At each door handle a Bowden conduit ends in a sheet-metal bracket. The fitter should push the end in by hand, without tools, and it must not come out again.

- Bracket: 1.8 mm thick, with a 9.4 mm hole and a narrow slit at the side for the wire.
- Conduit: 5 mm outside diameter; inner wire 1.5 mm.
- Ferrule over the conduit end: steel, 8 mm outside, 0.5 mm wall, 16 mm long. The 7 mm next to the conduit's entry is crimped to 7.6 mm across flats, to grip the conduit through this part.
- The conduit pushes toward the handle with up to 250 N.
- Environment: inside a car door, -40 to +80 °C.
- Each latch has two cables, so 400,000 are needed a year.

Pushing in by hand calls for springy catches, and the wire for a smooth bore, so the clip is moulded in acetal with a core from each end.

The first 16 mm is a socket that fits inside the ferrule and takes 12 mm of conduit in a bore of 4.96 mm. Then comes a 12.4 mm collar, which rests on the bracket. The thrust acts toward the handle, so the collar carries it at about 5 MPa and the catches stay unloaded.

Beyond the collar a slim nose leads into the hole. Two wings slope back from it to 11.4 mm across. They fold in by about 1.2 mm to pass the 9.4 mm hole, a strain of some 7 percent, once, and spring out behind the bracket with 0.2 to 0.4 mm to spare. Between them two stiff ribs, 9.2 mm across, centre the clip in the hole.

The wire's bore goes on through the nose, 35 mm from the conduit's entry.

CAD program (OpenSCAD, mm):

```openscad
// Handle clip. The conduit's end at a handle: pushed into a 9.4 hole in the handle's 1.8 bracket, which is slit at the side for the wire, until its two wings spring out.

$fn = 96;

WIRE_BORE = 1.9;
FERRULE = [8, 0.5, 16];
SOCKET_L = 12;
CLIP_L = 35;
CRIMP_AF = 7.6;
CRIMP_L = 7;
CRIMPED_BORE = 4.96;
SOCKET_R = FERRULE[0] / 2 - FERRULE[1];
CRIMP_R = CRIMP_AF / 2 - FERRULE[1];

bore = CRIMPED_BORE / 2;
collar = FERRULE[2];

// arc of radius r that rounds the corner p between its neighbours a and b
function fillet(a, p, b, r, steps = 12) =
    let (
        u = (a - p) / norm(a - p),
        v = (b - p) / norm(b - p),
        half = acos(u * v) / 2,
        centre = p + (u + v) / norm(u + v) * r / sin(half),
        from = p + u * r / tan(half) - centre,
        to = p + v * r / tan(half) - centre,
        start = atan2(from[1], from[0]),
        end = atan2(to[1], to[0])
    )
    [for (i = [0:steps])
        let (t = start + (end - start) * i / steps)
        centre + r * [cos(t), sin(t)]];

// (radius, z) corners
corners = [
    [bore, 0],
    [CRIMP_R, 0],
    [CRIMP_R, CRIMP_L],
    [SOCKET_R, CRIMP_L + 0.3],
    [SOCKET_R, collar],
    [6.2, collar + 0.1],
    [6.2, collar + 1.9],
    [3, collar + 2.1],
    [2.6, 28],
    [1.9, 29],
    [1.9, 31],
    each fillet([1.9, 31], [2.7, 32], [2.5, CLIP_L], 1),
    [2.5, CLIP_L],
    [WIRE_BORE / 2 + 0.2, CLIP_L],
    [WIRE_BORE / 2 - 0.03, SOCKET_L],
    [bore - 0.1, SOCKET_L],
];

module wing() {
    rotate([90, 0, 0])
        linear_extrude(2.8, center = true)
            polygon([[2, 28.5], [3.6, 28], [5.7, 20.15], [4.4, 19.95], [3, 25.6], [2, 25.6]]);
}

module rib() {
    rotate([90, 0, 90])
        linear_extrude(1.4, center = true)
            polygon([[2, 28], [3, 27.5], [4.6, 22], [4.6, collar + 1], [2, collar + 1]]);
}

union() {
    rotate_extrude() polygon(corners);

    for (side = [0, 180])
        rotate([0, 0, side]) {
            wing();
            rib();
        }
}
```
